The tilting head of a glazing robot hangs on two 40 mm trunnions between two 20 mm steel cheeks. Each trunnion drops into a cheek through a 42 mm slot that is open at the top. Design the bearing carrier that then closes on the cheek's outer face.

From the trunnion's axis, the cheek offers flat metal 47 mm down, 60 mm up and at least 50 mm fore and aft, apart from the slot. The bush is a flanged composite one, 40 × 44, with a 2 mm flange, and reaches 14 mm into its seat. A keeper washer on the trunnion has its inner face 17.5 mm from the cheek, and shims under it take up the plates' tolerances; leave 0.5 mm of float.

Load is up to 25 kN in any direction, with slow swinging. A knob sweeps close past the outer face, so fixings have to lie low. Two per machine, 120 a year, used outdoors.

The float fixes the thickness: 17.5 − 0.5 − 2 for the flange leaves 15 mm. Rolled plate can be over that by more than the float, so the keeper's shims are chosen at assembly to keep the 0.5 mm. Bush pressure is 25,000 / (40 × 14) = 45 MPa, fine for slow swinging.

The block is S355 plate, 88 × 80 mm, with a 44 mm bore. Four M10 screws at ±32, ±27 clamp it. Their 18 mm counterbores are 9 mm deep, so the heads stand only 1 mm proud and 6 mm of plate remains under them.

I don't rely on friction for 25 kN. Two 8 mm dowels at ±32 on the bore's centreline take it in shear: 25,000 / 100 = 250 MPa, which hardened pins stand. They enter 12 mm into each plate and bear at 130 MPa. Their holes are reamed through block and cheek together, with the head in place, so both trunnions line up.

The outline is laser cut; bore and counterbores are machined.

The model, in CadQuery:

```python
"""Trunnion block."""

import cadquery as cq

BLOCK = (88, 80)
BLOCK_T = 15
BLOCK_SCREWS = [(x, z) for x in (-32, 32) for z in (-27, 27)]
BLOCK_COUNTERBORE = (18, 9)  # the screws' heads lie low, so that the knob passes over them as the head tilts
DOWEL_HOLE = 7.98
BLOCK_DOWELS = [(-32, 0), (32, 0)]

bearing = (
    cq.Workplane("XY")
    .rect(*BLOCK)
    .extrude(BLOCK_T)
    .edges("|Z")
    .fillet(8)
    .faces(">Z")
    .workplane(origin=(0, 0, BLOCK_T))
    .hole(44)
    .pushPoints(BLOCK_SCREWS)
    .cboreHole(11, *BLOCK_COUNTERBORE)
    .faces(">Z")
    .workplane(origin=(0, 0, BLOCK_T))
    .pushPoints(BLOCK_DOWELS)
    .hole(DOWEL_HOLE)
)

result = bearing
```
